A welding gun's arm bracket, 82 mm thick at this point, has to be drawn against the centre frame and kept in line with it by a single bar. The bracket has a 13 mm reamed bore right through, which lies open in a window from 15 to 59 mm behind the outer face. In the frame the bore continues 6 mm deep at 13 mm, then as an M10 thread through the rest of a 29 mm aluminium wall. A dowel 46 mm to the side stops the bracket from turning, and two M10 screws 33 mm higher take most of the pull at each weld, leaving the bar about 1.5 kN. Live metal lies 12 mm below the bar's axis at its outer end and must stay 3 mm away. Expect spatter; 200 a year.

One piece serves as both dowel and screw. Its shank is 12.95 mm in diameter, a close fit in both reamed bores. It is 87 mm long under the head: 82 mm through the bracket and 5 mm into the 6 mm pilot. The last millimetre stays free, so the head clamps the bracket before the shank can bottom.

The head may reach only 9 mm from the axis, because live metal starts at 12 mm. It is therefore turned to 18 mm, with a 16 mm hexagon 8 mm high.

The thread is 18 mm long with a 3 mm undercut at its root, which leaves 15 mm in the aluminium, one and a half diameters. At the undercut's 7.7 mm, 1.5 kN makes 32 MPa. 42CrMo4 leaves plenty for the tightening load. The bar is turned, the hexagon milled, and the surface blackened.

The model, in FreeCAD:

```python
"""Guide bar."""

import math
import FreeCAD as App
import Part
from FreeCAD import Vector

LEAD_IN = 0.5
SLIP = 0.05  # play of pilots
THREAD_RELIEF = 3
KEEL_X0 = 465
BLOCK_X0 = 383
GUIDE_BAR_D = 13
GUIDE_BAR_PILOT = 6
GUIDE_BAR_HEAD, GUIDE_BAR_AF, GUIDE_BAR_THREAD_L = (18, 8), 16, 18
GUIDE_BAR_SHOULDER = KEEL_X0 - BLOCK_X0 + GUIDE_BAR_HEAD[1] + GUIDE_BAR_PILOT - 1

head_r, head_l = GUIDE_BAR_HEAD[0] / 2, GUIDE_BAR_HEAD[1]
shank_r = (GUIDE_BAR_D - SLIP) / 2
end = GUIDE_BAR_SHOULDER + GUIDE_BAR_THREAD_L

# Half section (radius, z), with the chamfers and the thread relief
GUIDE_BAR_OUTSIDE = [
    (0, 0), (head_r - 1, 0), (head_r, 1), (head_r, head_l),
    (shank_r, head_l), (shank_r, GUIDE_BAR_SHOULDER - LEAD_IN), (shank_r - LEAD_IN, GUIDE_BAR_SHOULDER),
    (7.7 / 2, GUIDE_BAR_SHOULDER), (7.7 / 2, GUIDE_BAR_SHOULDER + THREAD_RELIEF),
    (5, GUIDE_BAR_SHOULDER + THREAD_RELIEF), (5, end - 1), (4, end), (0, end)]
points = [Vector(r, 0, z) for r, z in GUIDE_BAR_OUTSIDE]
profile = Part.Face(Part.makePolygon(points + points[:1]))
bar = profile.revolve(Vector(0, 0, 0), Vector(0, 0, 1), 360)

# Hexagon across the head, with a corner on +x
corner_r = GUIDE_BAR_AF / 2 / math.cos(math.radians(30))
corners = [Vector(corner_r * math.cos(math.radians(60 * k)), corner_r * math.sin(math.radians(60 * k)), 0) for k in range(6)]
hexagon = Part.Face(Part.makePolygon(corners + corners[:1])).extrude(Vector(0, 0, head_l))
bar = bar.cut(Part.makeCylinder(GUIDE_BAR_HEAD[0], head_l).cut(hexagon)).removeSplitter()

result = bar
Part.show(result)
```
